Design the finger latch that keeps a drone's canopy on its frame: press its top and the canopy comes free. There are two per aircraft, 1,000 a year, out in sun and spray.

Datum: the level pin it rocks on, 3 mm across and 50 mm long, turning freely in a bracket 36 mm wide. "Behind" is toward the aircraft. Stops on the bracket's edges meet the latch 3.5 mm ahead of the pin when shut, from the pin to 8 mm below it. When open, at 14°, they meet it 2 mm behind, from 8 to 18 mm up.

A spring, 3.8 mm inside, pushes forward with 7 N, 9 mm above the pin. The frame's keeper is a ledge 30 mm wide. Its underside is 14.5 mm below the pin and its nose 0.2 mm behind it, with a ramp above. The canopy's seal lifts each latch with about 6 N.

The latch is a rocking plate: its top is the button and its foot the hook. Hook, cheeks and peg all point back and only the bore runs across, so a plain two-part mould could make it, with the bore drilled. For 1,000 a year I print it in nylon powder instead, which needs no mould, and ream the bore. White paint shields it from the sun.

The hook's top is 15 mm below the pin, 0.5 mm under the keeper, and reaches 2.8 mm behind the pin. That is 2.6 mm of overlap. At 14° its tip swings to 0.9 mm ahead of the pin, clear of the keeper. Below, it slopes away, so it rides over the ramp as the canopy is pushed down.

The seal's 6 N act at most 2.8 mm behind the pin and try to open the latch with 17 N mm. The spring holds it shut with 7 × 9 = 63 N mm.

The plate is 2.2 mm thick and up to 78 mm wide. Two cheeks outside the bracket grip the pin in a 2.9 mm bore. A 3 mm peg centres the spring.

CAD program (FreeCAD, mm):

```python
"""Latch."""

import math
import FreeCAD as App
import Part
from FreeCAD import Vector

SIDES = (1, -1)
LATCH_OPEN = 14
LATCH_TAIL, LATCH_SKIRT, LATCH_FACE, LATCH_BACK = 17, -25, -5.7, -3.5
LATCH_HOOK = -15
HOOK_TIP = 2.8
LATCH_LUG = (15.5, 18)
LATCH_REST = -8
LATCH_PAD = 2
LATCH_BORE = 2.9
LATCH_SPRING_Z = 9

# x direction, y direction and normal of the drawing planes
YZ = (Vector(0, 1, 0), Vector(0, 0, 1), Vector(1, 0, 0))
XZ = (Vector(1, 0, 0), Vector(0, 0, 1), Vector(0, -1, 0))


def route(points, radii):
    """A closed run of lines and arcs through points, each corner rounded to its radius."""
    corners = []
    for i, (p, r) in enumerate(zip(points, radii)):
        if not r:
            corners.append((p,))
            continue
        a = (points[i - 1] - p).normalize()
        b = (points[(i + 1) % len(points)] - p).normalize()
        half = a.getAngle(b) / 2
        middle = (a + b).normalize()
        corners.append((p + a * (r / math.tan(half)), p + middle * (r / math.sin(half) - r), p + b * (r / math.tan(half))))
    edges = []
    for here, there in zip(corners, corners[1:] + corners[:1]):
        if len(here) == 3:
            edges.append(Part.Arc(*here).toShape())
        if (there[0] - here[-1]).Length > 1e-4:
            edges.append(Part.LineSegment(here[-1], there[0]).toShape())
    return edges


def outline(corners, plane, d):
    """A flat face from corners (x, y) or (x, y, radius), at d along the plane's normal."""
    x_dir, y_dir, z_dir = plane
    points = [x_dir * c[0] + y_dir * c[1] + z_dir * d for c in corners]
    return Part.Face(Part.Wire(route(points, [c[2] if len(c) > 2 else 0 for c in corners])))


def prism(corners, plane, d0, d1):
    return outline(corners, plane, d0).extrude(plane[2] * (d1 - d0))


turn = math.radians(LATCH_OPEN)
tail = (LATCH_PAD - LATCH_TAIL * math.sin(turn)) / math.cos(turn)
section = [(LATCH_FACE, LATCH_TAIL, 1.5), (tail, LATCH_TAIL), (tail, LATCH_TAIL - 1.5), (LATCH_BACK, LATCH_TAIL - 1.5), (LATCH_BACK, LATCH_REST - 0.5),
           (-0.5, -12), (-0.5, LATCH_HOOK), (HOOK_TIP, LATCH_HOOK), (HOOK_TIP, LATCH_HOOK - 0.8), (-0.8, LATCH_SKIRT), (-3, LATCH_SKIRT, 1.2), (LATCH_FACE, LATCH_REST - 1, 30)]
# the cheeks stand wider apart than the keeper, so they pass outside it as the canopy comes down
cheek = [(-4.5, LATCH_TAIL - 2), (tail - 0.3, LATCH_TAIL - 2), (3.1, 0, 8), (-1.5, -13), (-4.5, -9)]

part = prism(section, YZ, -40, 40)
part = part.multiFuse([prism(cheek, YZ, s * (LATCH_LUG[1] + 0.3), s * 25) for s in SIDES]).removeSplitter()
front = [(39, LATCH_TAIL + 1), (-39, LATCH_TAIL + 1), (-33, LATCH_SKIRT + 0.5, 7), (33, LATCH_SKIRT + 0.5, 7)]
part = part.common(prism(front, XZ, -10, 10))
peg = Part.makeCylinder(3 / 2, 4.5, Vector(0, LATCH_BACK - 0.5, LATCH_SPRING_Z), Vector(0, 1, 0))  # peg in the spring
part = part.fuse(peg)
bore = Part.makeCylinder(LATCH_BORE / 2, 52, Vector(-26, 0, 0), Vector(1, 0, 0))
part = part.cut(bore)

result = part.removeSplitter()
Part.show(result)
```
